- Sits on the front end of a toy's crank. It holds the clutch spring and carries that end of the crank in the gearbox lid.
- Datum: crank axis, at the end of the shaft; z forward.
- Shaft end: 5.8 mm with two flats 4.2 apart, and a screw hole of 1.65, 8.8 deep.
- Clutch hub on the shaft: 8 mm across, ends at z −1.3.
- Spring round the hub: 8.4 inside, 10.2 outside, 19 N. Its end belongs at z 0.
- Lid: ABS, with an 8.2 mm hole from z 2.0 to 3.5, chamfered 0.3 at its inner end.
- Sideways load in the lid up to 45 N, when limbs are forced; normally 37 rpm with grease.
- It must turn with the crank and come off for assembly.
- One per toy, 200,000 a year.

Spring seat and bearing lie within 4 mm of each other on one axis, so one small turned-looking moulding does both. Acetal slides well in the ABS lid.

The flange is 11.2 mm across and 1.5 mm thick, and covers the spring's end at z 0. Behind it a collar of 8 mm centres the spring and takes the shaft's flats, so cap and crank turn together. It is 1.2 mm long and stops 0.1 mm short of the clutch hub, so the screw clamps the cap on the shaft and not on the hub.

In front, an 8 mm journal runs through the lid. With 1.1 mm bearing, 45 N makes about 5 MPa.

A 2.2 x 8 screw holds the cap. Its head lies inside the journal, in a 5.2 mm recess, so nothing stands out in front. The wall round it is still about 1.4 mm, and 6.5 mm of thread goes into the crank.

The part in FreeCAD (millimetres):

```python
"""Clutch cap. Here z runs backward and the shaft ends at z -18.6, so the brief's z is -18.6 minus this z."""

import math
import FreeCAD as App
import Part
from FreeCAD import Vector

THIN = 1.5  # flange and lid
CORE_DRAFT = 0.7  # bosses, ribs and bores
PLAY = 0.2  # running fits
SLIP = 0.1  # located fits
CLEAR_D = 2.4
WELL_D = 5.6
CRANK_JOURNAL_D = 8
CRANK_SHAFT_D = 6
CRANK_FLATS = 4.4
CRANK_END = -18.6
CLUTCH_HUB_D = 8
CLUTCH_SPRING = dict(wire=0.9, outer=10.2, active_coils=2, free_length=10.3, fitted_length=5.6)  # 19 N: with the drag of its hub and mesh the clutch lets go at 0.22 N m
CAP_COLLAR_H = 1.2
LID_Z = -20.6


def turned(profile):
    """A profile of (r, z) revolved about z."""
    points = [Vector(r, 0, z) for r, z in profile]
    face = Part.Face(Part.makePolygon(points + points[:1]))
    return face.revolve(Vector(0, 0, 0), Vector(0, 0, 1), 360)


def flatted(d, flats, z0, z1):
    """A shaft or socket with two flats."""
    r, y = d / 2, flats / 2
    x = math.sqrt(r**2 - y**2)
    a, b, c, e = Vector(x, -y, z0), Vector(x, y, z0), Vector(-x, y, z0), Vector(-x, -y, z0)
    wire = Part.Wire([
        Part.Arc(a, Vector(r, 0, z0), b).toShape(),
        Part.LineSegment(b, c).toShape(),
        Part.Arc(c, Vector(-r, 0, z0), e).toShape(),
        Part.LineSegment(e, a).toShape(),
    ])
    return Part.Face(wire).extrude(Vector(0, 0, z1 - z0))


end = LID_Z - THIN - PLAY
flange_z = CRANK_END - THIN
top = CRANK_END + CAP_COLLAR_H
flange_r = (CLUTCH_SPRING["outer"] + 1) / 2
journal_r = CRANK_JOURNAL_D / 2
hub_r = CLUTCH_HUB_D / 2

cap = turned([
    (0, end),
    (journal_r - 0.3, end),
    (journal_r, end + 0.3),
    (journal_r, flange_z),
    (flange_r, flange_z),
    (flange_r, CRANK_END),
    (hub_r, CRANK_END),
    (hub_r, top - 0.2),
    (hub_r - 0.2, top),
    (0, top),
])

socket = flatted(CRANK_SHAFT_D - SLIP / 2, CRANK_FLATS - SLIP / 2, CRANK_END, top)

well_r = (WELL_D - 0.4) / 2
well_h = flange_z - end
well = Part.makeCone(well_r + well_h * math.tan(math.radians(CORE_DRAFT)), well_r, well_h, Vector(0, 0, end))

hole = Part.makeCylinder(CLEAR_D / 2, top - end, Vector(0, 0, end))

result = cap.cut(socket).cut(well).cut(hole).removeSplitter()
Part.show(result)
```
